Under a 50 mm wide bar a patient's hook slides between two end pieces, 80 of which are needed a year. Each hangs from the bar's underside, the datum, where two 5.5 mm holes lie 18 mm either side of centre. It must hold the end of a 10 mm guide rod, tapped M5, 25 mm down on the centreline; the M4 stud of a 30 mm spacer that carries a rubber buffer, 14 mm to one side and 21.5 mm down, which takes up to 220 N; and a sheet cover 35 mm down with two 4.5 mm holes 24 mm apart. At one end a sensor's flat face stands against the outside, and its wire, with a 5 mm stud, passes 8 mm to the other side, 19 mm down. One design should serve both ends.

All the neighbours meet a plain rectangular block, so it is sawn from 6061 flat bar, 12 x 50 x 35 mm, and drilled in a jig.

The buffer's push tries to tip the block off the bar. That is 220 × 21.5 = 4.7 N m over half the 12 mm thickness, or about 400 N on each of two M5 screws. They enter 12 mm deep threads from above.

The rod's screw is countersunk from the outside. A raised head would hold the sensor off its face. The buffer's hole is tapped M4 right through, and a 6 mm hole lets the wire's 5 mm stud pass when the sensor is changed. Two M4 threads in the lower edge hold the cover.

Buffer and wire lie on opposite sides of the centreline. Turned end for end, the same piece fits the other end, where the wire's hole stays empty.

The model, in FreeCAD:

```python
"""Slider end. It hangs from z = 0; +x is its outer face."""

import FreeCAD as App
import Part
from FreeCAD import Vector

UP, DOWN, FORE = Vector(0, 0, 1), Vector(0, 0, -1), Vector(1, 0, 0)
BOTH = (-1, 1)
PITCH = {3: 0.5, 4: 0.7, 5: 0.8, 6: 1, 8: 1.25, 10: 1.5, 12: 1.75}
CORE = {3: 2.5, 4: 3.3, 5: 4.2, 6: 5, 8: 6.8, 10: 8.5, 12: 10.2}
CLEAR = {3: 3.4, 4: 4.5, 5: 5.5, 6: 6.6, 8: 9, 10: 10.5, 12: 13}
stud_d = 5
bar_width = 50
end_t = 12
end_high = 35
end_screw = 18
cover_screw = 12
slider_buffer_y = 14
slider_buffer_drop = 21.5
rod_drop = 25
rod_sink = 11.2
wire_y = 8
wire_drop = 19


def holes(shape, d, points, way, depth):
    for p in points:
        shape = shape.cut(Part.makeCylinder(d / 2, depth, Vector(*p), way))
    return shape


def blind_threads(shape, m, points, way, depth):
    shape = holes(shape, m, points, way, depth)
    return holes(shape, CORE[m], points, way, depth + 2.5 * PITCH[m])


part = Part.makeBox(end_t, bar_width, end_high, Vector(-end_t / 2, -bar_width / 2, -end_high))
part = blind_threads(part, 5, [(0, a * end_screw, 0) for a in BOTH], DOWN, 12)
part = blind_threads(part, 4, [(0, a * cover_screw, -end_high) for a in BOTH], UP, 7.5)
part = holes(part, 4, [(-end_t / 2, slider_buffer_y, -slider_buffer_drop)], FORE, end_t)
part = holes(part, CLEAR[5], [(-end_t / 2, 0, -rod_drop)], FORE, end_t)
# 90 degree countersink in the outer face
part = part.cut(Part.makeCone(rod_sink / 2, 0, rod_sink / 2, Vector(end_t / 2, 0, -rod_drop), -FORE))
part = holes(part, stud_d + 1, [(-end_t / 2, -wire_y, -wire_drop)], FORE, end_t)  # the draw wire's stud passes here

result = part
Part.show(result)
```
